- Turned by hand to open and shut the vacuum valve on top of a laboratory drying oven, about 3.5 turns from stop to stop.
- Datum: the shoulder on the valve's stem that this part rests on.
- Stem: above the 7.9 mm shoulder is a 5.9 mm square, 9 mm long, with an M4 thread in its end. An M4 x 8 screw with an 8 mm head, 3.1 mm high, and a washer of 9 x 0.8 mm hold the part down; the head should not touch the user's palm.
- Below: a gland nut, 17 mm across flats, ends 1 mm under the shoulder.
- Beside: the nearest fitting is 62 mm from the stem's axis.
- Load: 100 N at the rim, in any sideways direction.
- Room air, gloves, alcohol wipes.
- 200 a year, with no budget for a plastics mould.

With no mould to pay for, the wheel is turned from red acetal rod. Acetal cuts cleanly, stands alcohol and is tough enough for a broached square.

It is 45 mm across and 18 mm high. Eight flutes, cut 2 mm deep with a 12 mm cutter, give gloved fingers a hold, and the top edge is rounded to 4 mm. The underside tapers from 28 mm at the hub to the full rim 3 mm higher.

The 6 mm square hole is 9.5 mm deep, 0.5 mm more than the stem's square, so the washer presses on the wheel and takes up all play along the stem. A pull of 100 N along the rim gives 100 x 22.5 = 2,250 Nmm. The square's corners are rounded by the 7.9 mm shaft, which leaves flats 5.25 mm wide. On these that is about 3 x 2,250 / (9 x 5.25²) = 27 MPa, under half of acetal's strength.

The screw sits in a well 14 mm across and 8.5 mm deep. Washer and head take 3.9 mm of it, so the head stays 4.6 mm below the palm.

CAD program (OpenSCAD, mm):

```openscad
// Handwheel.

$fn = 96;

SQUARE = 6;
WHEEL_D = 45;
WHEEL_H = 18;
WHEEL_HUB_D = 28;
WHEEL_HUB_H = 3;
WHEEL_EDGE = 4;
FLUTES = 8;
FLUTE_R = 26.5;
FLUTE_D = 12;
WELL_D = 14;
WELL_Z = 9.5;

eps = 0.01;

module rod(d, z0, z1) {
    translate([0, 0, z0])
        cylinder(d = d, h = z1 - z0);
}

module slab(w, h, z0, z1) {
    translate([-w / 2, -h / 2, z0])
        cube([w, h, z1 - z0]);
}

// Tapered hub, straight rim and rounded top edge
module body() {
    rotate_extrude()
        polygon(concat(
            [[0, 0], [WHEEL_HUB_D / 2, 0], [WHEEL_D / 2, WHEEL_HUB_H]],
            [for (i = [0 : $fn / 4])
                let (a = i * 360 / $fn)
                [WHEEL_D / 2 - WHEEL_EDGE + WHEEL_EDGE * cos(a),
                 WHEEL_H - WHEEL_EDGE + WHEEL_EDGE * sin(a)]],
            [[0, WHEEL_H]]
        ));
}

difference() {
    body();
    for (i = [0 : FLUTES - 1])
        rotate([0, 0, (i + 0.5) * 360 / FLUTES])
            translate([FLUTE_R, 0, 0])
                rod(FLUTE_D, -eps, WHEEL_H + eps);
    rod(WELL_D, WELL_Z, WHEEL_H + eps);
    slab(SQUARE, SQUARE, -eps, WELL_Z + eps);
}
```
